- Closes the frame of a blasting head over the tube on which the head swings, by joining two upright aluminium plates.
- From the tube's axis (y rearward, z up): the front plate's rear face is at y −23, the rear plate's front face at y 21.
- Each plate has two countersunk M4 holes, 16 mm apart, at z 35.5. The front plate is 10 mm thick and ends at z 43; the rear one is 15 mm thick.
- The tube is 40 mm in diameter and must stay free as the head swings.
- The piece goes in from above, after the head has been hung on the tube. Keep it within 40 mm wide.
- Tension up to 1.4 kN, from a spring and from hoses that pull on the rear plate.
- Wet; 60 a year.

The gap between the plates sets the length at 44 mm. The ends must be square, because they set the plates parallel, so the block is milled from 6061 plate and then anodised.

It is 15 mm thick. With the screws at mid-height its top is flush with the front plate, and its underside is 28 mm above the tube's axis, 8 mm clear of the tube. As the piece swings with the head, that gap never changes.

Each end has two M4 threads, 12 mm deep. At 1.4 kN a screw carries 700 N, or 700 / 8.8 = 80 MPa. The screws use 10 mm of that, two and a half diameters, enough for a steel screw in aluminium. The width of 34 mm leaves 7 mm of metal outside each thread and gives the plates a broad face to bear on, so they can't twist about the screws.

CAD program (OpenSCAD, mm):

```openscad
// Head tie, drawn from the middle of its front end, which lies at y -23, z 35.5 from the tube's axis.
//
// PLATE_Y and POST_Y are the plates' front faces, measured from the drive wheels' axle, 188 in front of the tube's axis.

$fn = 96;

PITCH = 0.7;  // M4, ISO 261 coarse
PLATE_Y = 155;
PLATE_T = 10;
TIE_T = 15;
TIE_W = 34;
TIE_SCREW_X = 8;
POST_Y = 209;
length = POST_Y - PLATE_Y - PLATE_T;
eps = 0.01;

// A hole down along -z from the face at z 0.
module drilled(d, depth) {
    translate([0, 0, -depth])
        cylinder(d = d, h = depth + eps);
}

// A blind thread, with its core hole three pitches deeper.
module tapped(d, depth, pitch) {
    drilled(d, depth);
    drilled(d - pitch, depth + 3 * pitch);
}

difference() {
    translate([-TIE_W / 2, 0, -TIE_T / 2])
        cube([TIE_W, length, TIE_T]);

    for (x = [-TIE_SCREW_X, TIE_SCREW_X]) {
        translate([x, 0, 0])
            rotate([90, 0, 0])
                tapped(4, 12, PITCH);
        translate([x, length, 0])
            rotate([-90, 0, 0])
                tapped(4, 12, PITCH);
    }
}
```
